A cleaning robot takes on water through an opening in its front panel. Design the closure that keeps dust and curious fingers out, and that the dock's nozzle can push through by itself. Datum: the opening's centre.

- The opening is 162 mm wide and 67 mm high, with 22 mm corners.
- Behind it lies the flange of a plastic cup, 168 × 93 mm with 22 mm corners. The closure is held between panel and flange.
- The cup's mouth is 146 × 56 mm, centred on the datum. What the water coupling behind it leaks must run forward and out by the closure: once it stands more than 4 mm deep at the mouth's lower edge, it spills back over the electronics.
- Four screws, 2.9 mm in diameter, pass through at 62 mm to either side and 41 mm above and below the datum.
- The nozzle is 15 mm in diameter and comes in level, up to 10 mm off to either side.
- It must close again after each of several visits a day, wet or dry.
- 1,500 a year.

A slit sheet of rubber needs no hinge, spring or drive: the nozzle parts it, and it falls shut behind. EPDM stands water, light and years of bending.

The flap is die cut from 2 mm sheet in one stroke, outline, slits and holes together. Its outline matches the cup's flange, 168 × 93 mm, so it is gripped all round, with 13 mm above and below the opening. Four 3.4 mm holes let the screws through.

A level slit, 134 mm long, runs across the middle. Three upright slits, 40 mm high and 47 mm apart, cross it. The middle cross lies on the nozzle's path, and its four tongues fold back as the nozzle enters. If the nozzle comes 10 mm off to one side, it still meets the long slit and pushes the tongues aside. All slits are 1 mm wide and end inside the opening, so the rubber round them stays whole.

The slits alone would dam the cup. The lowest end 20 mm below the datum and the cup's mouth reaches 28 mm below, so leaked water would have to stand 8 mm deep to run out, and above 4 mm it spills back over the electronics. So there are two 6 mm drain holes, 25 mm below the datum and 23.5 mm to either side, with their lower edges level with the mouth's. Two more lie as far above the datum, because the flap fits either way up and must drain either way. A finger doesn't pass them; a little dust does, and lands in the cup.

CAD program (FreeCAD, mm):

```python
"""Flap."""

import FreeCAD as App
import Part
from FreeCAD import Vector

LEFT, RIGHT = 1, -1
SIDES = (LEFT, RIGHT)
CLEAR = {3: 3.4, 4: 4.5, 5: 5.5, 6: 6.6, 8: 9, 10: 11}  # clearance holes
FLAP = (162, 67, 22, 732)
FLAP_T = 2
FLAP_SCREWS = [(s * 62, FLAP[3] + k * 41) for s in SIDES for k in (-1, 1)]
SLIT_PITCH, SLIT_LONG, SLIT_TALL = 47, 134, 40
SLIT = 1  # the narrowest punch
WEEP_D, WEEP_Y = 6, 25  # drain holes, level with the edge of the cup's mouth whichever way up the flap is


def slot(length, width):
    """A slot along x, centred on the origin, as deep as the flap is thick."""
    r = width / 2
    x = length / 2 - r
    edges = [
        Part.LineSegment(Vector(-x, -r, 0), Vector(x, -r, 0)).toShape(),
        Part.Arc(Vector(x, -r, 0), Vector(x + r, 0, 0), Vector(x, r, 0)).toShape(),
        Part.LineSegment(Vector(x, r, 0), Vector(-x, r, 0)).toShape(),
        Part.Arc(Vector(-x, r, 0), Vector(-x - r, 0, 0), Vector(-x, -r, 0)).toShape(),
    ]
    return Part.Face(Part.Wire(edges)).extrude(Vector(0, 0, FLAP_T))


w, h, r, z = FLAP
length, width = w + 6, h + 26
flap = Part.makeBox(length, width, FLAP_T, Vector(-length / 2, -width / 2, 0))
corners = [e for e in flap.Edges if abs(e.Length - FLAP_T) < 1e-6]
flap = flap.makeFillet(r, corners)

cuts = [slot(SLIT_LONG, SLIT)]
for i in (-1, 0, 1):
    upright = slot(SLIT_TALL, SLIT).rotated(Vector(0, 0, 0), Vector(0, 0, 1), 90)
    cuts.append(upright.translated(Vector(i * SLIT_PITCH, 0, 0)))
for x, v in FLAP_SCREWS:
    cuts.append(Part.makeCylinder(CLEAR[3] / 2, FLAP_T, Vector(x, v - z, 0)))
for s in SIDES:
    for k in (-1, 1):
        cuts.append(Part.makeCylinder(WEEP_D / 2, FLAP_T, Vector(s * SLIT_PITCH / 2, k * WEEP_Y, 0)))

result = flap.cut(cuts).removeSplitter()
Part.show(result)
```
